- One cheek of the fork that joins a drone's folding arm to its frame beam: above the beam at two arms, below it at two.
- Datum: fold axis, on the beam's face. X runs across the beam, Y outward along it.
- Beam: X −70 to −14, ending at Y −59. It has 8 mm reamed holes at (−60, −143), (−25, −143), (−54, −73), (−38, −73), and M6 through holes at X −62 and −23, Y −159 and −127. On its X −14 side, at Y −93 to −59, stands a sloping corner bracket; at two arms it crosses the plane of the beam's face at X −7.
- 10 mm pivot bolt at the datum. A 10 mm catch pin stands at (−82, −8), with its M5 thread at (−81.65, −8.72).
- The arm's flanks lie 26 mm each side of its axis and lean 3°; they end 1 mm short of the plate. From 38 mm out the arm is a 64 mm round that reaches 6 mm past the beam's face, so the plate must end before it. It must stop at 4.5° and at 126° from X.
- Full thrust: 8.9 kN in the plate's plane at the pivot, along the arm at 126°, and 640 N of lift along the fold axis, shared by both cheeks.
- Below the beam, the bolts also clamp a leg socket.
- Outdoors, fertiliser. 120,000 a year.

The load reaches the beam through a neck, and that neck decides the part. About the neck's middle, level with the outer dowels, 8.9 kN makes 5.2 kN × 73 mm + 7.2 kN × 40 mm = 670 N·m. The neck is 62 mm wide and 7 mm thick. Less the two holes it has a modulus of about 4,100 mm³, so it sees 163 MPa in bending and some 22 MPa of direct stress. The lift also bends the lower cheek over the beam's end. If that cheek carried all of it, 640 N × 59 mm = 38 N·m on 506 mm³ would add 75 MPa to the 150 MPa there, 225 MPa in all. This bending fades only toward the first bolts, 68 mm further in. At the outer dowels, 14 mm in, 38 N·m × 54/68 = 30 N·m would be left; on the 376 mm³ beside the holes it would add 80 MPa to the 185 MPa there, 265 MPa in all. 6061-T6 yields near 276 MPa, so the neck holds with only 4% to spare. A die casting would have none, so I forge it; 120,000 a year pay for the dies.

The neck stays free of pockets, holds its dowels near the middle where bending is low, and runs into the head on a 16 mm radius. The 3 mm pockets lie elsewhere. Both stops are forged on, 6 mm high: a flat block for the spread arm, which takes the working load, and a round one for the folded arm. The sides have 5° of draft. A forging die neither fills nor survives sharp edges, so the pockets and stops have 2 mm radii in their inside corners and 1.5 mm on their outer edges. At the stops' feet that radius would catch the arm's sharp edge, 1 mm from the plate, and hold the arm 0.2 mm off its stop. I ask the arm's designer for a 1 mm chamfer along the flanks' edges, which clears it. The flat block keeps 2.6 mm of its height for the arm to bear on: over 14 mm of length, the 2 kN that latch and rotor press on each cheek make 55 MPa. Pivot and dowel holes are reamed in a jig, the dowels' 0.03 mm under size for a press fit.

CAD program (CadQuery, mm):

```python
"""Hinge plate b, the mirror image of plate a.

The origin lies on the fold axis at the beam's mid-height: the beam's face, the brief's datum, is at Z -26, and the plate's outer face at Z -33.
"""

import math
import cadquery as cq

FORGE_DRAFT = 5.0
ROOT_DRAFT = 3.0
FORGE_R, EDGE_R = 2.0, 1.5  # inside corners and outer edges of the forging
CLEAR = {3: 3.4, 4: 4.5, 5: 5.5, 6: 6.6, 8: 9.0}
PIVOT_X = 281
BEAM_Y = -42
BEAM_W = 56
BEAM_H = 52
BEAM_IN = BEAM_Y + BEAM_W / 2
PLATE_T = 7
PLATE_BOLTS = [(x, y) for x in (122, 154) for y in (-62, -23)]
PLATE_EDGE, PLATE_NOTCH_R = BEAM_IN + 5, 16  # the plate's neck bends in its plane: it is solid, and overhangs the beam up to the corner bracket
DOWEL_ROWS = {138: (-60, -25), 208: (-54, -38)}  # the outer pair stands in the middle of that neck
DOWELS = [(x, y) for x, row in DOWEL_ROWS.items() for y in row]
DOWEL_D = 8
PIN_PRESS, LEAD_IN = 0.03, 0.5  # interference of pins in aluminium, and the chamfer of their holes
STOWED, SPREAD = 4.5, 126
PIVOT_D = 10
CATCH = (-82, -8)
CATCH_THROW, CATCH_SET = 0.8, 296  # the pin is eccentric on its screws: turned with a rod, it sets the shut latch to 2 kN
STOP_AT, STOP_L, STOP_D = (24, 33), 20, 14


def outline(corners, z, inset=0.0):
    """A wire at height z from corners (x, y, radius), drawn in by inset."""
    if sum(a[0] * b[1] - a[1] * b[0] for a, b in zip(corners, corners[1:] + corners[:1])) < 0:
        corners = corners[::-1]
    arcs = []
    for before, here, after in zip(corners[-1:] + corners[:-1], corners, corners[1:] + corners[:1]):
        at = cq.Vector(here[0], here[1], z)
        come = (at - cq.Vector(before[0], before[1], z)).normalized()
        go = (cq.Vector(after[0], after[1], z) - at).normalized()
        turn = math.atan2(come.cross(go).z, come.dot(go))
        inward = cq.Vector(-come.y - go.y, come.x + go.x, 0).normalized()
        at = at + inward * (inset / math.cos(turn / 2))
        radius = math.copysign(max(here[2] - inset * math.copysign(1, turn), 0.3), turn)
        run = radius * math.tan(turn / 2)
        arcs.append((at - come * run, at + inward * (radius * (1 / math.cos(turn / 2) - 1)), at + go * run))
    edges = []
    for previous, (start, middle, end) in zip(arcs[-1:] + arcs[:-1], arcs):
        edges.append(cq.Edge.makeLine(previous[2], start))
        edges.append(cq.Edge.makeThreePointArc(start, middle, end))
    return cq.Wire.assembleEdges(edges)


def rect(x0, x1, y0, y1, radius):
    return [(x, y, radius) for x, y in ((x0, y0), (x1, y0), (x1, y1), (x0, y1))]


def centred(length, width, radius):
    return rect(-length / 2, length / 2, -width / 2, width / 2, radius)


def polar(radius, angle, about=(0, 0)):
    return about[0] + radius * math.cos(math.radians(angle)), about[1] + radius * math.sin(math.radians(angle))


def slope(angle):
    return math.tan(math.radians(angle))


def prism(corners, z0, z1, draft):
    """An outline extruded from z0 to z1, narrowing by the draft as it goes."""
    wires = [outline(corners, z0), outline(corners, z1, abs(z1 - z0) * slope(draft))]
    return cq.Workplane(obj=cq.Solid.makeLoft(wires, True))


def peg(at, d, z0, z1, draft):
    """A round of diameter d at z0 that narrows down to z1."""
    height = z0 - z1
    return cq.Workplane(obj=cq.Solid.makeCone(d / 2, d / 2 - height * slope(draft), height, cq.Vector(*at, z0), cq.Vector(0, 0, -1)))


def rounded_end(body, radius):
    """A block with its lowest edges rounded."""
    return body.faces("<Z").edges().fillet(radius)


CATCH_SCREW = polar(CATCH_THROW, CATCH_SET, CATCH)


def make_hinge_plate_a():
    """One cheek of an arm's fork, with a stop for each end of the fold."""
    inner, outer = BEAM_H / 2, BEAM_H / 2 + PLATE_T
    plate = prism([(-71, -169, 6), (PLATE_EDGE, -169, 6), (PLATE_EDGE, -48, PLATE_NOTCH_R), (38, -42, 9), (29, 21, 22), (-10, 30.5, 25), (-99, -6, 9), (-71, -36, 20)], inner, outer, FORGE_DRAFT)
    for pocket in ([(-74, -5, 4), (-17, 20, 4), (-17, -5, 4)], [(-68, -12, 4), (-18, -12, 4), (-18, -44, 4), (-56, -30, 4)], [(-11, -17, 4), (27, -17, 4), (27, -36, 4), (-11, -40, 4)],
                   rect(-52, -32, -159, -117, 5)):  # the last one's rounded edges stay clear of the dowels' holes
        plate = plate.cut(rounded_end(prism(pocket, outer, outer - 3, 20), FORGE_R))
    plate = plate.faces(">Z").edges().fillet(EDGE_R)  # the plate's rim and the pockets' mouths

    flat = rounded_end(prism(centred(STOP_L, STOP_D, 3), inner, inner - 6, ROOT_DRAFT), EDGE_R)
    plate = plate.union(flat.translate((*STOP_AT, 0)).rotate((0, 0, 0), (0, 0, 1), SPREAD))  # the rotor's torque and the latch press on this flat
    round_stop = rounded_end(peg((STOP_AT[0], -STOP_AT[1]), STOP_D, inner, inner - 6, ROOT_DRAFT), EDGE_R)
    plate = plate.union(round_stop.rotate((0, 0, 0), (0, 0, 1), STOWED))

    feet = max(plate.faces().vals(), key=lambda face: face.Area()).innerWires()  # where the stops stand on the inner face
    plate = plate.newObject([edge for foot in feet for edge in foot.Edges()]).fillet(FORGE_R)  # a 1 mm chamfer on the arm's edges clears these

    dowel_hole = DOWEL_D - PIN_PRESS
    return (
        plate.faces(">Z").workplane(origin=(0, 0, 0))
        .pushPoints([(0, 0)]).cskHole(PIVOT_D, PIVOT_D + 2 * LEAD_IN, 90)
        .pushPoints([CATCH_SCREW]).hole(5.1)
        .pushPoints([(y, x - PIVOT_X) for x, y in DOWELS]).cskHole(dowel_hole, round(dowel_hole + 2 * LEAD_IN, 1), 90)
        .pushPoints([(y, x - PIVOT_X) for x, y in PLATE_BOLTS]).hole(CLEAR[6])
    )


result = make_hinge_plate_a().mirror("XY")
```
